This member carries the left guide rail of a laser cutter's gantry.

Datum: the rail's centre line on its seat; x right, z up, y back from the cabinet's front.

- Top: rail with M3 holes every 25 mm, y 53.5 to 528.5; M5 shelf bolt at y 590.
- Right side, seats at x 15: 8 mm shaft through y 580, z -9, its bearing's M4 screws 22 mm either side; M5 idler bolt at y 45, z -9, adjustable by 8 mm; 30 mm square cross tube at y 610 to 640.
- Left side: sensor, M3, y 530.5 and 541.5, z -12.
- Underside, M4: posts at x ±5.5, y 32 and 572; lift bearings at y 83, 127, 383, 427; cable tray at y 215, 290, 360.
- Boards pass below z -30.
- Load: 30 N from the gantry, between posts at y 55 and 595.
- Length: within y 20 to 680.
- 400 a year.

Rail, shaft bearing, idler and sensor all bolt to this one member, so I use a stiff stock section: S235 square tube, 30 x 30 x 4 mm, sawn to 616 mm. Its 30 mm height just fills the space between the rail's seat and the passing boards.

With I = 44,000 mm⁴, rounded corners counted, and 540 mm between posts, the gantry bends it by 30 x 540³ / (48 x 205,000 x 44,000) = 0.011 mm.

The 4 mm wall takes threads directly: five turns of M5, nearly six of M4. So no nuts are needed inside a closed tube. The holes are tapped in a jig after the frame is welded, because welding would pull a finished row out of line. Only the shaft bearing's two M4 holes are drilled and tapped before: the rear one lies 8 mm from the cross tube, too close for a chuck. So near the joint they hardly shift, and a screw in each keeps the spatter out. The rail uses ten M3 threads, at every other hole from each end.

Two openings go through both walls. A 9 mm hole lets the 8 mm shaft be pushed in from outside. A 14 x 5.5 mm slot lets the idler's bolt move 9 mm to tension the belt.

The part in build123d (millimetres):

```python
"""Left frame tube. Here z = 0 is the tube's middle, 15 mm below the rail's seat; x and y are the brief's."""

from build123d import *

PLATE = 2
CLEAR = {3: 3.4, 4: 4.5, 5: 5.5, 6: 6.6, 8: 9}
BEAM_Z = 927.5
SHELF_TIES = [(95, 590), (160, 625), (760, 625)]
Y_LIMITS = (50, 460)
PORT_Z = 24.5
HEAD_Z = BEAM_Z - PORT_Z
RAIL_PITCH = 25
Y_RAIL_HOLES = 20
BLOCK_TOP = 13
GANTRY_Y = 36
GANTRY_SECTION = (20, 35)
GANTRY_TOP = HEAD_Z - PLATE - BLOCK_TOP
GANTRY_LOW = GANTRY_TOP - GANTRY_SECTION[1]
CARRIAGE_THICK = 5
FRAME_TUBE, FRAME_WALL, FRAME_Y = 30, 4, (24, 640)
FRAME_TOP = GANTRY_LOW - CARRIAGE_THICK - BLOCK_TOP
FRAME_Z = FRAME_TOP - FRAME_TUBE / 2
Y_RAIL_MID = sum(Y_LIMITS) / 2 + GANTRY_Y
Y_IDLER_Y = 45
Y_SHAFT_Y = 580
Y_DRIVE_RISE = 6  # the motor hangs no lower than the frame, so that long stock passes
Y_SENSOR = (536, 823)
Y_TRAY_SCREW_Y = (215, 290, 360)
POST_Y = (55, 595)
POST_SCREWS = 11
POST_SCREW_OFF = -23
TAKE_UP = 14
HOUSING_SCREWS = 44
SENSOR_SCREWS = 11
LIFT_Y = (105, 405)
CUT = Mode.SUBTRACT


def pair(span, mid=0):
    return [mid - span / 2, mid + span / 2]


def row(count, pitch, mid=0):
    return [mid + (i - (count - 1) / 2) * pitch for i in range(count)]


def grid(us, vs):
    return [(u, v) for u in us for v in vs]


def circles(points, d):
    with BuildSketch() as sketch:
        with Locations(*points):
            Circle(d / 2)
    return sketch.sketch


def rectangles(points, width, height, radius=0):
    with BuildSketch() as sketch:
        with Locations(*points):
            RectangleRounded(width, height, radius) if radius else Rectangle(width, height)
    return sketch.sketch


def slots(points, length, width, angle=0):
    with BuildSketch() as sketch:
        with Locations(*points):
            SlotOverall(length, width, rotation=angle)
    return sketch.sketch


def pad(axis, sketch, start, end, mode=Mode.ADD):
    """Extrudes a sketch between two stations of an axis. The sketch is in y, z for "x"; x, z for "y"; x, y for "z"."""
    plane, way = {"x": (Plane.YZ, Vector(1, 0, 0)), "y": (Plane.XZ, Vector(0, 1, 0)), "z": (Plane.XY, Vector(0, 0, 1))}[axis]
    extrude(Pos(way * min(start, end)) * (plane * sketch), abs(end - start), dir=way, mode=mode)


def pocket(axis, sketch, start, end):
    pad(axis, sketch, start, end, CUT)


def drill(axis, points, d, start, end):
    pocket(axis, circles(points, d), start, end)


ORIGIN = [(0, 0)]


def rail_screws(holes, mid=0):
    """Every other hole of a rail, counted from both ends."""
    return [u for i, u in enumerate(row(holes, RAIL_PITCH, mid)) if min(i, holes - 1 - i) % 2 == 0]


def box_section(width, height, wall):
    return {"w": width, "h": height, "wall": wall, "r": wall + 1}


def box_tube(axis, section, start, end):
    width, height, wall, corner = section.values()
    pad(axis, rectangles(ORIGIN, width, height, corner), start, end)
    pocket(axis, rectangles(ORIGIN, width - 2 * wall, height - 2 * wall, corner - wall), start, end)


FRAME_SECTION = box_section(FRAME_TUBE, FRAME_TUBE, FRAME_WALL)
LIFT_HOUSING_HOLES = [(0, v) for y in LIFT_Y for v in pair(HOUSING_SCREWS, y)]
FRAME_RAIL_HOLES, FRAME_POST_HOLES = grid([0], rail_screws(Y_RAIL_HOLES, Y_RAIL_MID)), grid(pair(POST_SCREWS), [y + POST_SCREW_OFF for y in POST_Y])
FRAME_BEARING_HOLES, FRAME_SHAFT_HOLE = grid(pair(HOUSING_SCREWS, Y_SHAFT_Y), [Y_DRIVE_RISE]), 9
FRAME_TIE_HOLES = [(0, SHELF_TIES[0][1])]
FRAME_TRAY_HOLES, FRAME_SENSOR_HOLES = grid([0], Y_TRAY_SCREW_Y), grid(pair(SENSOR_SCREWS, Y_SENSOR[0]), [Y_SENSOR[1] - FRAME_Z])
inward = 1

half = FRAME_TUBE / 2
with BuildPart() as part:
    box_tube("y", FRAME_SECTION, *FRAME_Y)
    drill("z", FRAME_RAIL_HOLES, 3, 0, half)
    drill("z", FRAME_POST_HOLES + LIFT_HOUSING_HOLES, 4, -half, 0)
    drill("x", FRAME_BEARING_HOLES, 4, 0, inward * half)
    drill("x", [(Y_SHAFT_Y, Y_DRIVE_RISE)], FRAME_SHAFT_HOLE, -half, half)  # the cross shaft goes in through here
    pocket("x", slots([(Y_IDLER_Y, Y_DRIVE_RISE)], TAKE_UP, CLEAR[5]), -half, half)  # belt take-up
    if inward > 0:
        drill("z", FRAME_TRAY_HOLES, 4, -half, 0)
        drill("z", FRAME_TIE_HOLES, 5, 0, half)
        drill("x", FRAME_SENSOR_HOLES, 3, -half, 0)

result = part.part
```
